A trainer's load knob sits on a round upright. This part fits between the upright and the knob's housing, and leads the brake cable out to the knob's drum.

Datum: the upright's axis at knob height; x across, y up along the tube, z towards the user.
- Upright: 50 mm tube, 1.5 mm wall. Near wall: 12 mm holes at (0, 18) and (3, -21). Far wall: 5.5 mm hole at (0, 18).
- An M5 screw from the far wall draws the housing on.
- Housing: 56 mm square, 2.4 mm wall, open towards the upright, starts at z = 27.
- Cable: comes through the lower hole along z. Sheath ferrule 5 mm, wire 1.2 mm, a fixed 4 mm nipple on the wire's end. The wire must turn upwards to the drum at z = 36.
- The drum's flange, 24 mm across, starts at z = 39.8.
- Wire pull about 30 N; 4 N m if the knob is forced.
- 20,000 a year.

Seat, screw spacer, ferrule cup and wire guide can all be one ABS moulding, which pays at this number. It is a 56 mm square box with 2 mm walls. Its back is hollowed to the 50 mm tube, and its sides reach past the tube's shoulders, so a forced knob can't twist it round.

A 10.4 mm pillar goes through the upper hole and ends just short of the far wall. The box seats first; then the pillar keeps the M5 screw from crushing the tube.

In the lower hole a 5.2 mm cup holds the ferrule. In front of the panel the wire meets a grooved quadrant of 9 mm radius, which turns it upwards at z = 36 and stays nearly 3 mm below the drum's flange.

The nipple can't pass the cup, so a 5.5 mm keyhole beside it lets the nipple through, and a 2 mm slit leads the wire across. Two pegs locate the housing's lower corners.

The part in CadQuery (millimetres):

```python
"""Knob support."""

from math import radians, tan
import cadquery as cq

SIDES = (-1, 1)  # left, right
tube_d = 50
knob_box = 56
support_from = 6
knob_seam = 27
ferrule_d = 5
nipple_hole = 5.5
knob_screw = (0, 18)
knob_cable = (3, -21)
guide_r = 9


def rod(d, z0, z1, at=(0, 0), draft=0):
    """A cylinder of diameter d at z0; with draft it narrows toward z1."""
    end_r = d / 2 - abs(z1 - z0) * tan(radians(draft))
    return (
        cq.Workplane("XZ", origin=(*at, 0))
        .polyline([(0, z0), (d / 2, z0), (end_r, z1), (0, z1)])
        .close()
        .revolve(360, (0, 0, 0), (0, 1, 0))
    )


def rectangle(length, width, r):
    return cq.Sketch().rect(length, width).vertices().fillet(r)


def knob_case(z0, z1, t=0):
    return (
        cq.Workplane("XY", origin=(0, 0, z0))
        .placeSketch(rectangle(knob_box - 2 * t, knob_box - 2 * t, 5 - t))
        .extrude(z1 - t - z0, taper=1)
    )


def slit(z0, z1):
    """A slit beside the cable that widens by half a degree toward z1."""
    grow = abs(z1 - z0) * tan(radians(0.5))
    far_end = rectangle(11 + 2 * grow, 2 + 2 * grow, 0.9 + grow)
    return (
        cq.Workplane("XY", origin=(knob_cable[0] + 4.5, knob_cable[1], z0))
        .placeSketch(rectangle(11, 2, 0.9), far_end.moved(cq.Location((0, 0, z1 - z0))))
        .loft(ruled=True)
    )


# a grooved quadrant turns the wire toward the drum
half = [(0, 2.4), (guide_r + 1, 2), (guide_r + 1, 1.4), (guide_r - 0.6, 0.3)]
guide = (
    cq.Workplane(cq.Plane((knob_cable[0], knob_cable[1] + guide_r, knob_seam), (0, -1, 0), (0, 0, -1)))
    .polyline(half + [(r, -z) for r, z in reversed(half)])
    .close()
    .revolve(85, (0, 0, 0), (0, 1, 0))
)

tube = cq.Workplane("XZ").circle(tube_d / 2).extrude(50, both=True)
keyhole = (knob_cable[0] + 9, knob_cable[1])  # the wire's 4 mm nipple passes here, and the wire slips along a slit into the cup

result = (
    knob_case(support_from, knob_seam)
    .cut(knob_case(support_from, knob_seam, 2))
    .cut(tube)
    .union(rod(10.4, knob_seam, -23, knob_screw, draft=0.6))  # this pillar reaches the tube's far wall
    .cut(rod(5.4, -23, knob_seam, knob_screw, draft=-0.5))
    .union(guide)
    .union(rod(ferrule_d + 4, knob_seam - 1, knob_seam - 9, knob_cable, draft=1))  # a cup for the sheath's ferrule
    .cut(rod(ferrule_d + 0.2, knob_seam - 2, knob_seam - 9, knob_cable, draft=-1))
    .cut(rod(nipple_hole, knob_seam - 2, knob_seam, keyhole))
    .cut(slit(knob_seam - 1, knob_seam - 10))
    .cut(slit(knob_seam - 1, knob_seam + guide_r))
)
for s in SIDES:
    result = result.union(rod(4, knob_seam, knob_seam + 2, (s * 23.3, -23.3)))  # pegs that lie in the housing's corners
```
